- Needed: 200 a year, two per walking exoskeleton. One piece should serve either leg.
- It holds the thigh just above the knee, from the front and outer side. A 38 mm strap, 134 mm above the knee axis, closes it behind.
- Datum: the knee axis and the flat inner face of the leg's knee plate. That seat is 47 mm wide and ends 113 mm above the axis. It has four M5 threads, 36 mm apart front to back and 25 mm along the leg, centred 88 mm above the axis.
- The limb's middle lies 80 mm inboard of the seat and 10 mm ahead of its centre. Lined girth is about 410 mm, with 10 mm of padding.
- Stay between 50 and 170 mm above the axis, clear of kneecap and upper cuff.
- Load: 720 N forward at the peak knee torque of 91 N m, 370 N at the rated 47. The upper cuff, 127 mm higher from middle to middle on the shortest leg, takes the other half of the couple.
- Wiped with disinfectant.

An open shell lets the leg in from behind and leaves girth to the strap. I cut it from 5 mm S355 steel sheet, which rolls without cracking, and paint it all over, edges and holes too, against the disinfectant.

A 49 mm flat lies on the seat. From it a short arc of 40.5 mm inner radius runs rearward and a long one of 60.5 mm wraps the front.

The forward force acts about 63 mm inboard of the flat: 720 N x 63 mm = 45 N m. Only the lower 51 mm of the shell's height lies on the seat, and I count on no more. That gives 213 MPa where the shell leaves its seat, and about 272 at the front row, where two holes leave 40 mm. At rated torque these fall to 110 and 140. S355 yields at 355, 1.3 times the worst of them. 5052-H32 aluminium may yield at 160, so a 5 mm shell of it could bend for good at peak torque. Thicker aluminium would take its room from the 10 mm of padding. The steel adds about 0.4 kg per cuff.

The screws sit 20 mm below the shell's middle, so the shell reaches up under the strap. Eight holes instead of four let it be turned end for end for the other leg. Corners are rounded to 8 mm for the skin's sake.

The part in build123d (millimetres):

```python
"""Knee cuff, of S355 steel sheet, painted. The origin is the limb's middle, 108 above the knee axis; x points outward to the seat at x = 80, y forward, and z up on the right leg, down on the left."""

import math
from collections import namedtuple
from build123d import *

RIGHT, LEFT = 1, -1
SIDES = {RIGHT: "right", LEFT: "left"}
CLEAR = {2.5: 2.9, 3: 3.4, 4: 4.5, 5: 5.5, 6: 6.6, 8: 9, 10: 11}  # ISO 273, medium


def grid(xs, ys):
    return [(x, y) for x in xs for y in ys]


def both(v):
    return -v, v


CUFF_PITCH = 25
Cuff = namedtuple("Cuff", "r t height lead y screws strap spread")
KNEE_CUFF = Cuff(75, 5, 92, 10, 108, 88, 134, 18)
CUFF_FLAT = 6.5
CUFF_CORNER = 8
CUFF_ENDS = (332, 100)
UP = (0, 0, 1)
REAR = (-1, 0, 0)
UNDER = (Align.CENTER, Align.CENTER, Align.MAX)
CUT = Mode.SUBTRACT


def facing(point, way, x_dir=None):
    """A place whose z axis points that way."""
    return Location(Plane(origin=point, x_dir=x_dir, z_dir=way))


def shifted(span, by):
    return [end - by for end in span]


def holes(points, d, depth, face=UP):
    """Holes into the face that looks that way."""
    with Locations(*[facing(p, face) for p in points]):
        Cylinder(d / 2, depth, align=UNDER, mode=CUT)


Wrap = namedtuple("Wrap", "arcs lead tail t width")


def wrap(rounds, start, end, t, width, lead=0, tail=0):
    """A band laid anticlockwise over rounds (x, y, r), from one bearing to another, with straight ends. Round a negative radius it turns the other way."""
    bearings = [start]
    for (x0, y0, r0), (x1, y1, r1) in zip(rounds, rounds[1:]):
        bearings.append(math.degrees(math.atan2(y1 - y0, x1 - x0) - math.acos((r0 - r1) / math.hypot(x1 - x0, y1 - y0))))
    return Wrap([(*r, a, (b - a) % math.copysign(360, r[2])) for r, a, b in zip(rounds, bearings, bearings[1:] + [end])], lead, tail, t, width)


def course(laid, grow):
    """The line of a band's inner face, or of one that far outside it."""
    with BuildLine(mode=Mode.PRIVATE) as line:
        arcs = [CenterArc((x, y), abs(r + grow), start + 180 * (r < 0), sweep) for x, y, r, start, sweep in laid.arcs]
        for one, other in zip(arcs, arcs[1:]):
            Line(one @ 1, other @ 0)
        first, last = arcs[0] @ 0 - (arcs[0] % 0) * laid.lead, arcs[-1] @ 1 + (arcs[-1] % 1) * laid.tail
        if laid.lead:
            Line(first, arcs[0] @ 0)
        if laid.tail:
            Line(arcs[-1] @ 1, last)
    return line.edges(), (first, last)


def band(laid):
    (inner, inner_ends), (outer, outer_ends) = course(laid, 0), course(laid, laid.t)
    with BuildPart() as strip:
        with BuildSketch():
            with BuildLine():
                add(inner + outer)
                for ends in zip(inner_ends, outer_ends):
                    Line(*ends)
            make_face()
        extrude(amount=laid.width / 2, both=True)
    return strip.part


def cuff_rounds(cuff, grow):
    """The rear and the front arc; the flat between them lies on the seat."""
    return [(abs(y), y, cuff.r - abs(y) + grow) for y in shifted(both(cuff.spread + CUFF_FLAT), cuff.lead)]


def cuff_band(cuff):
    return wrap(cuff_rounds(cuff, 0), *CUFF_ENDS, cuff.t, cuff.height)


def cuff_screws(cuff):
    """Along the leg and across it, from their middle."""
    return grid(both(CUFF_PITCH / 2), both(cuff.spread))


def cuff_eyes(cuff):
    """Four for the right leg, four for the left."""
    return sorted({(cuff.r, across - cuff.lead, side * (cuff.screws - cuff.y + along)) for side in SIDES for along, across in cuff_screws(cuff)})


cuff = KNEE_CUFF

with BuildPart() as shell:
    add(band(cuff_band(cuff)))
    fillet([e for e in shell.edges().filter_by(GeomType.LINE) if e.length < 2 * cuff.t], CUFF_CORNER)
    holes(cuff_eyes(cuff), CLEAR[5], cuff.t, REAR)

result = shell.part
```
